- The middle of a servo's case: it joins the two end covers and takes away the motor's heat.
- Datum: lower end; 20.5 mm to the upper joint. Outline 40.5 x 20 mm, corners R1.5.
- Above: a gear deck, 1.3 mm inside the outline, is pressed in on crush ribs, which stand 0.09 mm out from its long sides, and must rest 17 mm above the datum. A sealing ring of 0.6 mm cord lies round it at the joint.
- Below: the cover's rim enters 0.9 mm, also 1.3 mm inside the outline. A second ring of 0.6 mm cord lies round it in a groove in the cover, and seals on the flat lower end.
- Motor: 17 mm diameter, hanging from the deck, axis 9.3 mm from the middle toward one end.
- Sensor: 11 x 9 mm, 16.5 mm across the case over its ears, 10 mm from the middle toward the other end.
- Four 1.8 mm screws pass through on 34.7 x 14.2 mm, clamping with 600 N in all.
- Heat: 1.9 W steady, 19 W for 2 s.
- Outdoors, splashed. Yearly need: 20,000.

Heat decides the material: plastic would hold 1.9 W in the motor, while aluminium spreads it over the whole outside. Nearly every feature runs the full height, so the piece is a 6063-T6 extrusion, sawn to length and milled at the ends, then anodised.

Walls are 1.35 mm. A 1.3 mm web curves round the motor at 8.65 mm radius, which leaves 0.15 mm for heat-sink paste and parts the motor from the sensor's room. A pair of small ribs stands beside each screw. The ribs and the web end 17 mm up and form the ledge on which the deck rests.

The upper end is recessed 3.5 mm for the deck and the lower end 1 mm for the cover's rim, both 1.25 mm inside the outline. At the upper joint a rebate 0.43 mm deep squeezes the 0.6 mm ring by 28 %. Outside it, a flat land 0.5 mm wide takes the clamping force.

The model, in CadQuery:

```python
"""Middle case. z = 0 lies 6.5 mm below its lower end, the brief's datum; x = 0 is on the sensor's axis, and the motor lies toward -x."""

import math
import cadquery as cq

CASE_L, CASE_W, CASE_R = 40.5, 20, 1.5
CASE_X = -10  # middle of the case
COVER_TOP, SLEEVE_TOP = 6.5, 27  # the two case joints
SEAT_INSET, SEAT_R = 1.25, 1.3  # recess in each end of the middle case
SPIGOT_INSET = 1.3
COVER_SEAT_DEPTH = 1
RING_LAND = 0.5
RING_DEPTH = 0.43
RING_GROOVE_R = SEAT_R + SPIGOT_INSET - RING_LAND
SCREW_INSET = 2.9
CORNERS = [(i, j) for i in (1, -1) for j in (1, -1)]
CASE_SCREWS = [(CASE_X + i * (CASE_L / 2 - SCREW_INSET), j * (CASE_W / 2 - SCREW_INSET)) for i, j in CORNERS]
SLEEVE_WALL, SLEEVE_WEB = 1.35, 1.3
SLEEVE_RIB_R, SLEEVE_RIB_AT = 1.2, 3  # a rib on each side of each screw; the deck stands on them and on the web
DECK_Z = 23.5
MESHES = [  # module, pinion teeth, wheel teeth, shift, pinion's outside diameter, backlash
    (0.3, 8, 49, 0.55, 3.25, 0.06),  # the finest hob is module 0.3
    (0.3, 12, 52, 0.3, 4.35, 0.05),
    (0.4, 12, 36, 0.5, 5.9, 0.06),
    (0.5, 10, 33, 0.6, 6.4, 0.04),
]
CENTRES = [module * (pinion + wheel) / 2 for module, pinion, wheel, *_ in MESHES]
CENTRE_X = -CENTRES[3]  # pin of the first and third gear
MOTOR_X = CENTRE_X - CENTRES[0]


def case_block(z, height, inset=0, radius=CASE_R):
    return (
        cq.Workplane("XY", origin=(CASE_X, 0, z))
        .rect(CASE_L - 2 * inset, CASE_W - 2 * inset)
        .extrude(height)
        .edges("|Z")
        .fillet(radius)
    )


def beside_screws(along, out):
    """Two places at each case screw: so far along each wall from it, and so far out toward that wall."""
    return [(x + i * u, y + j * v) for (x, y), (i, j) in zip(CASE_SCREWS, CORNERS) for u, v in ((-along, out), (out, -along))]


def sleeve_extrusion():
    """The extrusion: a tube with a curved web that cradles the motor, and ribs beside the screws"""
    height = SLEEVE_TOP - COVER_TOP
    plane = cq.Workplane("XY", origin=(0, 0, COVER_TOP))
    cradle = CASE_W / 2 - SLEEVE_WALL
    left = CASE_X - CASE_L / 2 + SLEEVE_WALL
    right = CASE_X + CASE_L / 2 - SLEEVE_WALL
    corner_r = SCREW_INSET - SLEEVE_WALL

    motor_room = (
        plane.moveTo(MOTOR_X, -cradle)
        .threePointArc((MOTOR_X + cradle, 0), (MOTOR_X, cradle))
        .lineTo(left, cradle)
        .lineTo(left, -cradle)
        .close()
        .extrude(height)
        .edges("|Z and <X")
        .fillet(corner_r)
    )

    web_r = cradle + SLEEVE_WEB
    web_end = MOTOR_X + math.sqrt(web_r**2 - cradle**2)
    board_room = (
        plane.moveTo(web_end, -cradle)
        .lineTo(right, -cradle)
        .lineTo(right, cradle)
        .lineTo(web_end, cradle)
        .threePointArc((MOTOR_X + web_r, 0), (web_end, -cradle))
        .close()
        .extrude(height)
        .edges("|Z and >X")
        .fillet(corner_r)
        .edges("|Z and <X")
        .fillet(0.8)
    )

    ribs = plane.pushPoints(beside_screws(SLEEVE_RIB_AT, corner_r)).circle(SLEEVE_RIB_R).extrude(height)
    rib_feet = [p for side in (1, -1) for p in beside_screws(SLEEVE_RIB_AT + side * SLEEVE_RIB_R, corner_r)]
    return (
        case_block(COVER_TOP, height)
        .cut(motor_room)
        .cut(board_room)
        .union(ribs)
        .edges("|Z")
        .filter(lambda e: any(math.dist((e.Center().x, e.Center().y), foot) < 1e-3 for foot in rib_feet))
        .fillet(0.25)
    )


sleeve = (
    sleeve_extrusion()
    .cut(case_block(DECK_Z, SLEEVE_TOP - DECK_Z, SEAT_INSET, SEAT_R))
    .cut(case_block(COVER_TOP, COVER_SEAT_DEPTH, SEAT_INSET, SEAT_R))
    .cut(case_block(SLEEVE_TOP - RING_DEPTH, RING_DEPTH, RING_LAND, RING_GROOVE_R))
)

result = sleeve
```
